- Holds the pivot bush of a mower's lift arm. Two arms, one each side of the hull, are welded into one frame and must turn on a common axis.
- Bush: 39 mm outside, 35 mm bore, 30 mm long, pressed in.
- Datum: the hull's outer face. The arm, a 20 mm plate, stands from 6 to 26 mm off it; the collar of the pivot pin bears at 31.5 mm.
- At the pivot the arm reaches 44 mm below the axis and 53 mm above it, and its hole is cut to suit.
- Radial load up to 28 kN: a ram's 25 kN and half of a 544 kg tool. The arm swings about 40 degrees.
- Outdoors, in mud.
- 300 a year.

Twenty millimetres of arm are too short for a 30 mm bush, so a ring carries it. It is turned from S355 bar, which welds well to the arm.

The ring is 30 mm long and stands 5 mm proud on both faces of the arm, which gives each side a corner for a fillet weld. It leaves 1 mm to the hull and 0.5 mm to the pin's collar. At 60 mm outside and 39 mm bore the wall is 10.5 mm, and the arm keeps about 14 mm below its hole and 23 above.

Two separately finished bores would not line up after welding. The ring is therefore turned with 2 mm less bore, and both are bored through in line once the frame is welded. The bush then sees 28,000 / (35 x 28.5) = 28 MPa, as the lead-in described below leaves its last 1.5 mm unbacked.

Mud gets to the bush through the gaps of 1 and 0.5 mm, and in a plain ring nothing would flush it out. So a 4 mm grease hole enters at the middle of the ring's length, a quarter turn from where the ram loads the bush. It is drilled from the arm's upper edge through ring and bush, and deburred, once the bush is in, and the ring's welds run all round, to keep the grease in the joint. The arm's designer is asked for the hole's first 23 mm, which lie in the arm, and for an M6 thread 8 mm deep in that edge, for the nipple.

A sharp end of the bore would shave the bush as it is pressed in. After boring, the outer end therefore gets a lead-in 1.5 mm long at 20 degrees, which opens it to 40.1 mm.

CAD program (FreeCAD, mm):

```python
"""Arm boss, as bored in line and drilled in the welded frame; with stock = 2 it is the ring as turned, before welding.

z = 0 is its end toward the hull, 1 mm off the hull's outer face, and z points away from the hull; y points to the arm's upper edge."""

import math
import FreeCAD as App
import Part
from FreeCAD import Vector

PIVOT_D = 35
ARM_BOSS = 30
LEAD_IN, LEAD_ANGLE = 1.5, 20  # at the bore's outer end, where the bush is pressed in
GREASE_HOLE = 4  # drilled from the arm's upper edge, once the bush is in

edge = 0.8
stock = 0

boss = Part.makeCylinder(60 / 2, ARM_BOSS)
boss = boss.makeChamfer(edge, [e for e in boss.Edges if isinstance(e.Curve, Part.Circle)])
boss = boss.cut(Part.makeCylinder((PIVOT_D + 4 - stock) / 2, ARM_BOSS + 2, Vector(0, 0, -1)))
if not stock:
    r, rise = PIVOT_D / 2 + 2, LEAD_IN * math.tan(math.radians(LEAD_ANGLE))
    # it runs on past both ends of the lead-in
    boss = boss.cut(Part.makeCone(r - rise, r + 3 * rise, 4 * LEAD_IN, Vector(0, 0, ARM_BOSS - 2 * LEAD_IN)))
    boss = boss.cut(Part.makeCylinder(GREASE_HOLE / 2, PIVOT_D, Vector(0, 0, ARM_BOSS / 2), Vector(0, 1, 0)))

result = boss
Part.show(result)
```
